- It passes the thrust of a ball nut to the vertical slide of a glue head.
- Datum: screw axis; x across, y towards the slide, z up.
- Ball nut: 24 mm body pointing down, 30 long, flange 8 thick and 42 × 29 lying on top, four M4 holes at x ±13.9, y ±8.
- Slide: face at y 15, 100 wide, 8 thick, with a notch from x −11 to 11 behind this part.
- The upper end buffer, 10 mm across, strikes this part's top at x 27 to one side.
- Height: between the lower end block and that buffer are 132 mm, of which the stroke takes 115. The nut's body passes through a 26 mm hole in the end block.
- Fitted from the front, with the slide already on its rails.
- Load: 280 N up or down.
- 200 a year.

Height is scarce: 132 less 115 leaves 17 mm. I make the holder 14 mm thick, which keeps 3 mm off the end block at the bottom of the stroke.

In 14 mm there is room for one row of screws into the slide. Four M4 × 30 go in from the front at x ±22.5 and ±32.5, outside both nut and notch. The thrust acts 15 mm from the slide's face, and the screws are 7 mm from the edge, so each takes 280 × 15 / 7 / 4 = 150 N. At 1.5 kN preload and a friction of 0.15, the joint slips only at 900 N.

The block is 76 mm wide, so the buffer lands fully on it beside the flange. It is 30 mm deep, which centres the bore 15 mm from the slide.

The 24 mm bore locates the nut, and four M4 threads, 10 mm deep, take 70 N each. It is milled from 6061 and anodised, with the bore masked.

The part in build123d (millimetres):

```python
"""Nut holder, drawn upside down: z = 0 is its top face, under the nut's flange, and z points down."""

import math
from build123d import *

def both(a):
    return -a, a


def grid(us, vs):
    return [(u, v) for u in us for v in vs]


def polar(r, angles):
    return [(r * math.cos(math.radians(a)), r * math.sin(math.radians(a))) for a in angles]


PITCH = {3: 0.5, 4: 0.7, 5: 0.8, 6: 1, 8: 1.25}  # ISO 261 coarse
TAP_DRILL = {3: 2.5, 4: 3.3, 5: 4.2, 6: 5, 8: 6.8}
CLEAR = {3: 3.4, 4: 4.5, 5: 5.5, 6: 6.6, 8: 9}  # ISO 273 medium
SINK = {3: (6.5, 3.4), 4: (8, 4.4), 5: (10, 5.4), 6: (11, 6.4), 8: (15, 8.4)}  # DIN 974 counterbores
LEAD_IN = 0.5
Z_BLOCK_TOP = 13
SCREW_F = 36
NUT_D = 24
NUT_SCREWS = polar(16, (30, 150, 210, 330))
SLIDE_T, HOLDER_HALF, HOLDER_T = 8, 38, 14
HOLDER_SCREWS = grid((*both(22.5), *both(32.5)), [HOLDER_T / 2])
X, Y, Z = Vector(1, 0, 0), Vector(0, 1, 0), Vector(0, 0, 1)
ADD, CUT = Mode.ADD, Mode.SUBTRACT
STANDING = (Align.CENTER, Align.CENTER, Align.MIN)


def on_y(y, points):
    return [(x, y, z) for x, z in points]


def on_z(z, points):
    return [(x, y, z) for x, y in points]


def facing(point, way):
    return Plane(point, z_dir=way).location


def outline(corners):
    """A sketch through corners (u, v) or (u, v, radius)."""
    with BuildSketch(mode=Mode.PRIVATE) as sketch:
        with BuildLine():
            Polyline([c[:2] for c in corners], close=True)
        make_face()
        for u, v, radius in (c for c in corners if len(c) > 2 and c[2]):
            fillet(sketch.vertices().sort_by_distance((u, v, 0))[0], radius)
    return sketch.sketch


def prism(axis, corners, span, mode=ADD):
    """An outline extruded along an axis; its corners are in the other two coordinates."""
    plane = Plane.YZ if axis == X else Plane.XZ if axis == Y else Plane.XY
    extrude(Pos(axis * min(span)) * (plane * outline(corners)), max(span) - min(span), dir=axis, mode=mode)


def oblong(us, vs, radius=0):
    return [(us[0], vs[0], radius), (us[1], vs[0], radius), (us[1], vs[1], radius), (us[0], vs[1], radius)]


def block(xs, ys, zs, radius=0, mode=ADD):
    prism(Z, oblong(xs, ys, radius), zs, mode)


def bosses(points, way, d, length, mode=ADD):
    with Locations(*[facing(p, way) for p in points]):
        Cylinder(d / 2, length, align=STANDING, mode=mode)


def holes(points, way, d, depth):
    bosses(points, way, d, depth, CUT)


def blind(points, way, d, depth):
    """Drilled holes that end in the drill's point."""
    holes(points, way, d, depth)
    with Locations(*[facing(Vector(p) + way * depth, way) for p in points]):
        Cone(d / 2, 0, 0.3 * d, align=STANDING, mode=CUT)


def tapped(points, way, size, depth):
    blind(points, way, TAP_DRILL[size], depth + 2 * PITCH[size])
    holes(points, way, size, depth)


def counterbored(points, way, size, depth):
    holes(points, way, CLEAR[size], depth)
    holes(points, way, *SINK[size])


def seats(points, way, d, depth):
    """Reamed or bored holes with a lead-in."""
    holes(points, way, d, depth)
    with Locations(*[facing(p, way) for p in points]):
        Cone(d / 2 + LEAD_IN, d / 2, LEAD_IN, align=STANDING, mode=CUT)


SLIDE_FACE = Z_BLOCK_TOP + SLIDE_T

with BuildPart() as p:
    half = SCREW_F - SLIDE_FACE
    block(both(HOLDER_HALF), both(half), (0, HOLDER_T))
    seats([(0, 0, 0)], Z, NUT_D, HOLDER_T)
    tapped(on_z(0, NUT_SCREWS), Z, 4, 10)
    counterbored(on_y(-half, HOLDER_SCREWS), Y, 4, 2 * half)

result = p.part
```
